Each arm of our octocopter is a carbon tube, 25 mm outside, held at two points between a pair of horizontal plates. This is the outer holder. The tube must slide through it at assembly and then be gripped.

Datum: the upper face of the lower plate, on the line of the screw holes. The second plate's underside is 34 mm above. Both plates are 1.5 mm thick and have two M3 clearance holes, 31 mm apart and square to the arm. The tube's axis crosses the screw line 18.3 mm above the datum, midway between the holes, and rises outward at 4°. The plates end 7 mm outboard of the screw line.

The rotor lifts with up to 22 N, 457 mm further out. The inner holder is 38 mm inboard. We need 480 a year.

Taking moments about the inner holder, the rotor loads this one with 22 × 495 / 38 = 287 N upward. That is modest, so the piece can be thin: a 7 mm slice of 6061, 37 mm wide, and 34 mm tall so that it also spaces the plates.

It is milled, because the 25.1 mm bore must lie 4° off square to the faces. A 0.8 mm chamfer on the outer face leads the tube in. About 3 mm of metal remains above the bore.

A 1 mm slit runs from the bore out through one side. On that side the hole is 3.4 mm above the slit and threaded M3 below it, so a long screw through the upper plate closes the clamp and fixes it to the plate together. On the other side blind M3 threads, 8 mm deep, take a short screw from each plate. The grip can therefore be tightened from above, after the tube is in.

The part in build123d (millimetres):

```python
"""High root clamp."""

from math import cos, radians, sin, tan
from build123d import *

DIHEDRAL = 4
ARM_D = 25
TUBE_PLAY, LEAD_IN = 0.1, 0.5  # of a seat over its carbon tube, and the default chamfer of mouth(); this bore takes ROOT_LEAD_IN instead
PLATE_GAP = 34
CLAMP_R = (108, 146)
CLAMP_T = 7
CLAMP_PITCH = 31
ROOT_W, ROOT_SLIT_Z, ROOT_THREAD, ROOT_LEAD_IN = 37, 19, 8, 0.8
CLAMP_RISE = (CLAMP_R[1] - CLAMP_R[0]) / 2 * tan(radians(DIHEDRAL))
M3_CLEAR = 3.4
SOCKET_WAY = 21
SLIT_W = 1
CUT = Mode.SUBTRACT
BASE = (Align.CENTER, Align.CENTER, Align.MIN)
X = Vector(1, 0, 0)
Z = Vector(0, 0, 1)
SIDES = (1, -1)


def rod(d, start, way, length, mode=Mode.ADD):
    """A round boss, or a hole, from a point along a direction."""
    with Locations(Plane(start, z_dir=way)):
        Cylinder(d / 2, length, align=BASE, mode=mode)


def block(xs, ys, zs, mode=Mode.ADD):
    with Locations((sum(xs) / 2, sum(ys) / 2, sum(zs) / 2)):
        Box(*(abs(b - a) for a, b in (xs, ys, zs)), mode=mode)


def holes(d, points, z=0, depth=200, way=Z):
    with Locations(*[Plane((x, y, z), z_dir=way) for x, y in points]):
        Cylinder(d / 2, depth, align=BASE, mode=CUT)


def mouth(d, start, way, size=LEAD_IN):
    """The lead-in of a bore that starts at a point and runs along a direction."""
    with Locations(Plane(start, z_dir=way)):
        Cone(d / 2 + size, d / 2 - size, 2 * size, align=BASE, mode=CUT)


def tapped(d, points, z, depth, way=Z):
    """Blind threads, with the drilled run-out under them."""
    pitch = {3: 0.5, 4: 0.7, 5: 0.8}[d]
    holes(d, points, z, depth, way)
    holes(d - pitch, points, z, depth + 2 * pitch, way)


HIGH_CLAMP = PLATE_GAP / 2 + CLAMP_RISE
ROOT_HOLES = [(0, s * CLAMP_PITCH / 2) for s in SIDES]


def root_mouth(axis_z):
    """Where the bore of a root clamp meets its outer face."""
    return Vector(CLAMP_T / 2, 0, axis_z + CLAMP_T / 2 * tan(radians(DIHEDRAL)))


axis_z = HIGH_CLAMP
floor = -CLAMP_T

way, middle = Vector(cos(radians(DIHEDRAL)), 0, sin(radians(DIHEDRAL))), Vector(0, 0, axis_z)
with BuildPart() as clamp:
    Box(CLAMP_T, ROOT_W, PLATE_GAP, align=BASE)
    rod(SOCKET_WAY, middle - way * CLAMP_T, way, 2 * CLAMP_T, CUT)
    rod(ARM_D + TUBE_PLAY, middle + way * floor, way, 2 * CLAMP_T, CUT)
    mouth(ARM_D + TUBE_PLAY, root_mouth(axis_z), -X, ROOT_LEAD_IN)
    block((-CLAMP_T, CLAMP_T), (0, ROOT_W), (ROOT_SLIT_Z, ROOT_SLIT_Z + SLIT_W), CUT)
    holes(M3_CLEAR, ROOT_HOLES[:1], ROOT_SLIT_Z)
    holes(3, ROOT_HOLES[:1])
    tapped(3, ROOT_HOLES[1:], 0, ROOT_THREAD)
    tapped(3, ROOT_HOLES[1:], PLATE_GAP, ROOT_THREAD, -Z)

result = clamp.part
```
